The right armrest of a bar stool sits on one post and continues into a curved back rail.

Datum: swivel axis and the level underside of the rail; x right, y rear, in mm.
- Post: centre (221, 82), 22 × 48 with the long side in y. Its upright tenon is 39.85 × 9.85 × 15, long in y, with fully rounded edges.
- Back rail: 46 wide, 20 thick. Its end face runs from (173.6, 159.5) to (206.2, 192.0). There the edges follow arcs of 90 and 136 radius about (110, 95.8), and the arm must carry them on.
- A loose tenon, 31.85 × 9.85 × 70 with fully rounded edges, crosses that face at mid-thickness, half in each piece, 3 mm inside the rail's middle.
- The sitter needs x below 175 kept free, forward of y = 155.
- The hand rests as far forward as y = −12: 700 N down or 300 N outward there.
- Bare forearms and damp cloths touch it.
- 500 a year.

With 700 N on the tip, the arm is a cantilever in front of its post: 49 Nm at the post's front edge, or 16 MPa in a 46 × 20 section. Beech carries that easily along the grain but not across it, so the arm is routed from a board with the grain along its straight part.

The straight runs from y = −32 to the start of the curve, then turns through 45° to the joint. Stopping there keeps the short grain of the bend brief, and the loose tenon bridges it. Its mortise is 35.5 deep.

The post's mortise is 15.5 deep and leaves 4.5 mm above, so the top shows no joint. The tip has 20 mm corners and the long edges are eased by 2 mm for the forearm. The edges at the joint stay sharp, so that the two pieces meet without a groove. Varnish covers all but the glue faces.

The model, in CadQuery:

```python
"""Right arm."""

from math import asin, cos, radians, sin

import cadquery as cq

EASE = 2  # radius of eased edges
TENON_T = 10
TENON_L = 15
END_PLAY = 0.5
POST_TENON = 40
POST_TOP = (221, 82)
ARM_W, ARM_T, ARM_X, ARM_TIP, ARM_TIP_R = 46, 20, 200, -32, 20  # ARM_X: to the inner edge
BACK_Y, BACK_R, CORNER_R, JOINT_ANGLE = 206, 400, 90, 45  # the rail's inner edge
LOOSE_W, LOOSE_L, LOOSE_IN = 32, 70, 3  # a loose tenon bridges each joint of the rail, set toward the inside of the curve
BACK_ANGLE = asin((ARM_X - CORNER_R) / (BACK_R - CORNER_R))
CORNER_CENTRE = (ARM_X - CORNER_R, BACK_Y - BACK_R + (BACK_R - CORNER_R) * cos(BACK_ANGLE))


def rail_point(out, angle):
    """A point on the rail's corner, so far out from its inner edge."""
    r, a = CORNER_R + out, radians(angle)
    return CORNER_CENTRE[0] + r * cos(a), CORNER_CENTRE[1] + r * sin(a)


JOINT_WAY = (cos(radians(JOINT_ANGLE)), sin(radians(JOINT_ANGLE)), 0)
JOINT = cq.Plane(
    origin=(*rail_point(ARM_W / 2 - LOOSE_IN, JOINT_ANGLE), ARM_T / 2),
    xDir=JOINT_WAY,
    normal=(-JOINT_WAY[1], JOINT_WAY[0], 0),
)
JOINT_DEPTH = LOOSE_L / 2 + END_PLAY
MORTISE_DEPTH = TENON_L + END_PLAY

arm = (
    cq.Workplane("XY")
    .moveTo(ARM_X, ARM_TIP)
    .lineTo(ARM_X + ARM_W, ARM_TIP)
    .lineTo(*rail_point(ARM_W, 0))
    .threePointArc(rail_point(ARM_W, JOINT_ANGLE / 2), rail_point(ARM_W, JOINT_ANGLE))
    .lineTo(*rail_point(0, JOINT_ANGLE))
    .threePointArc(rail_point(0, JOINT_ANGLE / 2), rail_point(0, 0))
    .close()
    .extrude(ARM_T)
    .edges("|Z and <Y")
    .fillet(ARM_TIP_R)
    .edges("|X or |Y or %CIRCLE")  # all but the slanting edges of the joint
    .fillet(EASE)
)

joint_mortise = cq.Workplane(JOINT).slot2D(LOOSE_W, TENON_T).extrude(-JOINT_DEPTH)
post_mortise = (
    cq.Workplane("XY", origin=(*POST_TOP, 0))
    .slot2D(POST_TENON, TENON_T, 90)
    .extrude(MORTISE_DEPTH)
)

result = arm.cut(joint_mortise).cut(post_mortise)
```
